The tray of a drone's 68 g plug-in battery, 30,000 a year. Datum: its front end y 0, underside z 0, middle x 0; mm. It slides forward into a bay 31.4 wide and 25.5 high, which ends at y 50.

Inside go two pouch cells, each 27 x 57 x 9, stacked, from y 8.8 to 65.8. An upright circuit board, 27.4 wide and 0.8 thick, stands at y 69 to 69.8 with its foot at z 1.05. Cells and board are soldered together first and come in from above. A lid closes the top at z 24.35, an end cap the tail at y 76.4.

The aircraft has a catch on each side: inner edge at x ±19.1, front face at y 68.3, from z 11.5 up. Foam in the bay pushes the pack back with 6 N, and a hard landing adds 3.3 N. Fingers reach the sides behind y 69.6, below z 22. The cells must not slide forward in a crash.

Cells and board arrive as one soldered unit from above, so the tray is an open box with no tail wall, injection moulded in ABS. The floor is 1 mm. The walls go from 1.4 mm at the foot to about 0.95 mm at the rim, as both faces have draft.

The latches are part of it. Each arm leaves the side at y 53, 2 mm thick, and thins to 1.4 mm at a ribbed finger pad. Its barb overlaps the catch by 1.2 mm and holds about 4.7 N. Over some 12.5 mm of free length that bends the root by about 2% strain. This is high for ABS in repeated use and needs a cycling test; a longer arm would have to start further forward, toward the bay. The front of the root is pulled each time the latch is pressed, and a sharp corner there would start a crack, so a 1 mm fillet leads it into the side.

Two ribs 0.4 mm ahead of the cells stop them in a crash. A pair of ribs at each side makes a slot, 1.1 mm wide at the top and 0.92 mm at the board's foot, into which the board drops.

The model, in build123d:

```python
"""Battery tray. The origin is the aircraft's: the tray's front end is at y -21.2, its underside at z 17.5."""

import math
from functools import cache
from build123d import *

WALL = 1.3
DRAFT = 0.7
LATCH_Y = 48.4
LATCH_TOP_Z = 39.5
PACK_HALF, PACK_FRONT_Y, PACK_END_Y, PACK_Z, PACK_TOP_Z = 15.4, -21.2, 55.2, 17.5, 42.85
LID_T = 1
CELL, CELL_END = (27, 57, 9), 44.6  # the cells lie at the tail, where they balance the camera
LATCH_ROOT_Y = 32
LATCH_X = 18.9
LATCH_T = (2, 1.4)
LATCH_Z = 31
LATCH_PAD_Z = 24
CATCH_Y = 47.1
BARB_X = 20.3
PAD_X = 22.5
PAD_RIBS = 5
OVERTRAVEL = 0.3
PACK_BOARD_Y, PACK_BOARD_Z, PACK_BOARD_TOP_Z, SLOT_RIB = 47.8, PACK_Z + 1.05, 49.3, 1
PACK_BOARD = [(13.7, PACK_BOARD_Z, 1), (13.7, 41.4, 0.6), (12, 41.4, 0.6), (12, PACK_BOARD_TOP_Z, 1)]
PACK_BOARD_BACK = PACK_BOARD_Y + 0.8
USB_Z = 24


def slope(degrees):
    return math.tan(math.radians(degrees))


def both(*shapes):
    """The shapes and their mirror images on the other side."""
    return [*shapes, *[s.mirror(Plane.YZ) for s in shapes]]


def oblong(width, height, radius=0, at=(0, 0)):
    return [(at[0] + i * width / 2, at[1] + j * height / 2, radius) for i, j in ((1, -1), (1, 1), (-1, 1), (-1, -1))]


def span(x0, x1, y0, y1, radius=0):
    return oblong(x1 - x0, y1 - y0, radius, ((x0 + x1) / 2, (y0 + y1) / 2))


def inset(corners, by):
    """The outline moved inward, by one distance or by one for each side."""
    by = by if isinstance(by, list) else [by] * len(corners)
    spots = [Vector(p[0], p[1]) for p in corners]
    hand = math.copysign(1, sum(a.cross(b).Z for a, b in zip(spots, spots[1:] + spots[:1])))
    moved = []
    for i, spot in enumerate(spots):
        u, v = (spot - spots[i - 1]).normalized(), (spots[(i + 1) % len(spots)] - spot).normalized()
        turn = u.cross(v).Z * hand
        spot = spot + (v * by[i - 1] - u * by[i]) / turn
        radius = corners[i][2] if len(corners[i]) > 2 else 0
        moved.append((spot.X, spot.Y, radius and max(radius - math.copysign(1, turn) * min(by[i - 1], by[i], key=abs), 0.25)))
    return moved


def outline(corners, depth=0, on=Plane.XY):
    """A closed wire through the corners, each rounded by its radius."""
    spots, bends = [Vector(p[0], p[1], depth) for p in corners], []
    for i, spot in enumerate(spots):
        radius = corners[i][2] if len(corners[i]) > 2 else 0
        u, v = (spots[i - 1] - spot).normalized(), (spots[(i + 1) % len(spots)] - spot).normalized()
        half = math.radians(u.get_angle(v)) / 2
        reach = radius / math.tan(half)
        bends.append([on.from_local_coords(p) for p in (spot + u * reach, spot + (u + v).normalized() * (radius / math.sin(half) - radius), spot + v * reach)])
    edges = []
    for bend, following in zip(bends, bends[1:] + bends[:1]):
        if (bend[0] - bend[2]).length > 1e-6:
            edges.append(Edge.make_three_point_arc(*bend))
        edges.append(Edge.make_line(bend[2], following[0]))
    return Wire(edges)


def sketch(corners, depth=0, on=Plane.XY):
    return Face(outline(corners, depth, on))


def block(corners, start, end, draft=DRAFT, on=Plane.XY):
    """The outline at start, drawn to end with its sides leaning in by the draft."""
    if not draft:
        return Solid.extrude(sketch(corners, start, on), on.z_dir * (end - start))
    return Solid.make_loft([outline(corners, start, on), outline(inset(corners, abs(end - start) * slope(draft)), end, on)], ruled=True)


def tray_form(depth=0.0):
    """The tray narrows upward outside and widens upward inside."""
    plan = [(PACK_HALF, PACK_FRONT_Y, 1.5), (PACK_HALF, PACK_END_Y), (-PACK_HALF, PACK_END_Y), (-PACK_HALF, PACK_FRONT_Y, 1.5)]
    if depth:
        return block(inset(plan, [depth, -3, depth, depth]), PACK_Z + 1, PACK_TOP_Z + 2, -0.55)
    return block(plan, PACK_Z, PACK_TOP_Z - LID_T, 0.55)


def latch_plans():
    """The springy arm with its barb, and the ribbed pad at its end, on the +x side."""
    out, y, (root, tip), barb = LATCH_X, LATCH_ROOT_Y, LATCH_T, CATCH_Y - 0.14
    x, first, last = out - tip, LATCH_Y + OVERTRAVEL + 0.3, PACK_END_Y - 0.4
    side = PACK_HALF - 0.15  # just under the tray's drafted side, where the fillet in front of the root runs out
    arm = [(PACK_HALF - 0.8, y - 1.2), (side, y - 1.2), (side, y, 1), (out, y, 2.6), (out, 41.5), (BARB_X, barb - 0.8), (BARB_X, barb), (out, barb), (out, first + 0.8), (x, first + 0.8),
           (out - root, y + root + 0.2, 1), (PACK_HALF - 0.8, y + root + 0.2)]
    pitch, face = (last - first - 0.7) / (PAD_RIBS - 1), PAD_X - 0.6
    ribs = [p for k in range(PAD_RIBS) for a in [first + k * pitch] for p in ((face, a - 0.1), (PAD_X, a), (PAD_X, a + 0.7), (face, a + 0.8))][1:-1]
    pad = [(x - 0.1, first), *ribs, (face - 1.2, last), (face - 1.2, first + 1.3), (x - 0.1, first + 1.3)]
    return arm, pad


@cache
def make_battery_tray():
    arm, pad = latch_plans()
    with BuildPart() as tray:
        add(tray_form())
        add(tray_form(1.4), mode=Mode.SUBTRACT)
        # two ribs stop the cells in a crash
        front = CELL_END - CELL[1] - 0.4
        add(both(block(span(PACK_HALF - 5, PACK_HALF - 0.6, front - WALL, front), PACK_Z + 0.5, PACK_Z + 1.7 * CELL[2], 0.55)))
        # the board drops into a slot at each side
        for y in (PACK_BOARD_Y - SLOT_RIB - 0.15, PACK_BOARD_BACK + 0.15):
            add(both(block(span(PACK_BOARD[0][0] - 0.8, PACK_HALF - 0.8, y, y + SLOT_RIB), USB_Z + 4, PACK_Z + 0.5, -0.55)))
        add(both(block(arm, LATCH_Z, LATCH_TOP_Z - 0.5, 0.55)))
        add(both(block(pad, LATCH_Z, LATCH_TOP_Z - 0.5, 0.55), block(pad, LATCH_Z, LATCH_PAD_Z, 0.55)))
    return tray.part


result = make_battery_tray()
```
